A pocket compass hangs from its chain by a wire ring, and this piece joins that ring to the case wall. From its seat on the wall, a flat 4.5 mm wide with a 2.1 mm square hole (0.6 mm corner radii), the wall is 0.8 mm thick; behind it the dial is 1.6 mm away at the hole's centre and closes to 0.3 mm at 1.6 mm above, and in front a bezel overhangs by 0.65 mm and comes down to 2.5 mm above the hole's centre at its lowest. The ring is of 1.4 mm wire bent to a 6.4 mm mean radius with a 15° gap, and has to swing by 180° without its gap coming round; the piece bears a 15 N pull on the ring and a 50 N thumb push across it, and 20,000 are made a year.

The ring's ends can be its own hinge pins if they sit in blind holes. The pendant is form-turned from brass C260 as a 5 mm ball, drilled from both sides at 2.1 mm so that the curved wire has room. A 0.4 mm web stays between the drill points; a through hole would let the ring slide round and bring its gap out.

The ball's centre is 3.5 mm from the seat, beyond a 4 mm stem and a 5 mm collar. The collar starts 0.8 mm out, clear of the bezel. The neck has a 0.4 mm radius that a form tool can enter.

A 2 mm round shank is upset to fill the square hole, so it can't turn, and is headed inside to 3.2 mm across and 0.5 mm high, which clears the dial. The thumb push bends it by 50 × 3.5 = 175 N·mm, and over a section modulus of 1.3 mm³ that is 135 MPa, still to be tested on the riveted shank.

CAD program (FreeCAD, mm):

```python
"""Pendant."""

import FreeCAD as App
import Part
from FreeCAD import Vector
from math import asin, cos, radians, sin, tan

CASE_T = 0.8
STEM_D, STEM_L, COLLAR_D, COLLAR_L = 4, 0.8, 5, 0.8
BALL_D, BALL_R, NECK_R, EYE_D = 5, 1.9, 0.4, 2.1
EYE_WEB = 0.4  # between the points of two blind holes, so that the ring can't slide round
SHANK_D, SHANK_W, SHANK_R = 2, 2.1, 0.6  # turned round and upset into a square hole, against turning
RIVET_D, RIVET_H = 3.2, 0.5  # head inside the wall
BALL_AT = STEM_L + COLLAR_L + BALL_R
PENDANT_L = BALL_AT + BALL_R
DRILL_ANGLE = 118


def drilled(d, depth):
    """A blind hole, with the drill's point on the origin."""
    section = Part.makePolygon([
        Vector(0, 0, 0),
        Vector(d / 2, d / 2 / tan(radians(DRILL_ANGLE / 2)), 0),
        Vector(d / 2, depth, 0),
        Vector(0, depth, 0),
        Vector(0, 0, 0),
    ])
    return Part.Face(section).revolve(Vector(0, 0, 0), Vector(0, 1, 0), 360)


def pendant_section():
    collar_top = STEM_L + COLLAR_L
    back = asin((BALL_R - NECK_R) / (BALL_R + NECK_R))
    ball_y = BALL_D / 2 - BALL_R
    neck_y, neck_z = ball_y + (BALL_R + NECK_R) * cos(back), collar_top + NECK_R
    neck_mid = radians(225) - back / 2
    head_r = ((RIVET_D / 2) ** 2 + RIVET_H**2) / (2 * RIVET_H)
    head_mid = asin(RIVET_D / 2 / head_r) / 2
    head_z = -CASE_T - RIVET_H

    head_start = Vector(0, 0, head_z)
    head_end = Vector(0, RIVET_D / 2, -CASE_T)
    neck_start = Vector(0, neck_y, collar_top)
    neck_end = Vector(0, ball_y + BALL_R * cos(back), BALL_AT - BALL_R * sin(back))
    ball_end = Vector(0, ball_y, PENDANT_L)

    head = Part.Arc(
        head_start,
        Vector(0, head_r * sin(head_mid), head_z + head_r * (1 - cos(head_mid))),
        head_end,
    ).toShape()
    steps = Part.makePolygon([
        head_end,
        Vector(0, SHANK_D / 2, -CASE_T),
        Vector(0, SHANK_D / 2, 0),
        Vector(0, STEM_D / 2, 0),
        Vector(0, STEM_D / 2, STEM_L),
        Vector(0, COLLAR_D / 2, STEM_L),
        Vector(0, COLLAR_D / 2, collar_top),
        neck_start,
    ])
    neck = Part.Arc(
        neck_start,
        Vector(0, neck_y + NECK_R * cos(neck_mid), neck_z + NECK_R * sin(neck_mid)),
        neck_end,
    ).toShape()
    ball = Part.Arc(neck_end, Vector(0, BALL_D / 2, BALL_AT), ball_end).toShape()
    closing = Part.makePolygon([ball_end, Vector(0, 0, PENDANT_L), head_start])
    return Part.Face(Part.Wire([head, *steps.Edges, neck, ball, *closing.Edges]))


shank = Part.makeBox(SHANK_W, SHANK_W, CASE_T, Vector(-SHANK_W / 2, -SHANK_W / 2, -CASE_T))
upright = [e for e in shank.Edges if abs(e.tangentAt(e.FirstParameter).z) > 0.9]
shank = shank.makeFillet(SHANK_R, upright)
eye = drilled(EYE_D, BALL_D / 2).translated(Vector(0, EYE_WEB / 2, BALL_AT))

pendant = pendant_section().revolve(Vector(0, 0, 0), Vector(0, 0, 1), 360)
pendant = pendant.fuse(shank).removeSplitter()
pendant = pendant.cut(eye).cut(eye.rotated(Vector(0, 0, 0), Vector(0, 0, 1), 180))

result = pendant
Part.show(result)
```
